An operator's push button sits in a sloping pod on the front of a wet bench. This box is the pod's body. Behind the front panel acid vapour is drawn past it, and none may reach the switch.

Datum: middle of the pod's face; v runs up the slope, depth runs inward.

- Welded into a panel opening 104 mm wide. The face is 100 mm long and slopes 35° to the horizontal.
- A bezel and squeezed gasket, 14 mm together, lie on the box. Four M4 screws at x ±42, v −33 and 39.
- A switch plate, 67.4 x 79.4 x 3 mm, corners R8, centred at v 3, lies under the gasket. The bezel's window there is 58 x 70.
- The button reaches 34 mm behind the plate's top.
- One cable, by an M12 gland.
- 20 a year.

A box welded from five plates would put seams between the vapour and the switch. This one is milled from a solid PP block, 103.8 x 100 x 71 mm, so its only openings are the gasketed front and the gland.

From the front, a seat of 68 x 80 mm, 3 deep, takes the switch plate flush, so one gasket seals plate and box together. Below it the hollow is 58 x 64 mm and 63 deep, with R11 corners that a long cutter can reach. The button takes 34 mm and leaves 29 for wiring.

The floor is 8 mm thick and tapped M12 in its middle for the gland. Side walls of about 23 mm leave room for the M4 threads, 12 deep, outside the switch plate's seat. A gap of 0.1 mm a side in the panel keeps the box square for welding.

The part in CadQuery (millimetres):

```python
"""Right pod box."""

import cadquery as cq

GASKET = 2
POD_LENGTH, SWITCH_PLATE_T = 100, 3
POD_DEPTH = 85
BEZEL_T = 12
BEZEL_V = 3
POD_SEAT = -BEZEL_T - GASKET  # the box's face, under the gasket
POD_FLOOR, POD_CORNER, PLATE_LAP, PLATE_CORNER = 8, 11, 5, 8
POD_GLAND_D = 12

OPENING_W = 104
WINDOW_W, WINDOW_H = 58, 70
SCREW_D, SCREW_DEPTH = 4, 12
SCREW_PITCH_U, SCREW_PITCH_V = 84, 72


def pocket(w, h, z0, z1, r):
    return (
        cq.Workplane("XY", origin=(0, BEZEL_V, z0))
        .rect(w, h)
        .extrude(z1 - z0)
        .edges("|Z")
        .fillet(r)
    )


body = (
    cq.Workplane("XY", origin=(0, 0, -POD_DEPTH))
    .rect(OPENING_W - 2 * 0.1, POD_LENGTH)
    .extrude(POD_SEAT + POD_DEPTH)
)

plate_seat = pocket(
    WINDOW_W + 2 * PLATE_LAP, WINDOW_H + 2 * PLATE_LAP,
    POD_SEAT - SWITCH_PLATE_T, POD_SEAT, PLATE_CORNER,
)
hollow = pocket(WINDOW_W, WINDOW_H - 2 * 3, POD_FLOOR - POD_DEPTH, POD_SEAT, POD_CORNER)

screws = (
    cq.Workplane("XY", origin=(0, BEZEL_V, POD_SEAT))
    .rarray(SCREW_PITCH_U, SCREW_PITCH_V, 2, 2)
    .circle(SCREW_D / 2)
    .extrude(-SCREW_DEPTH)
)
gland = (
    cq.Workplane("XY", origin=(0, 0, -POD_DEPTH))
    .circle(POD_GLAND_D / 2)
    .extrude(POD_FLOOR)
)

result = body.cut(plate_seat).cut(hollow).cut(screws).cut(gland)
```
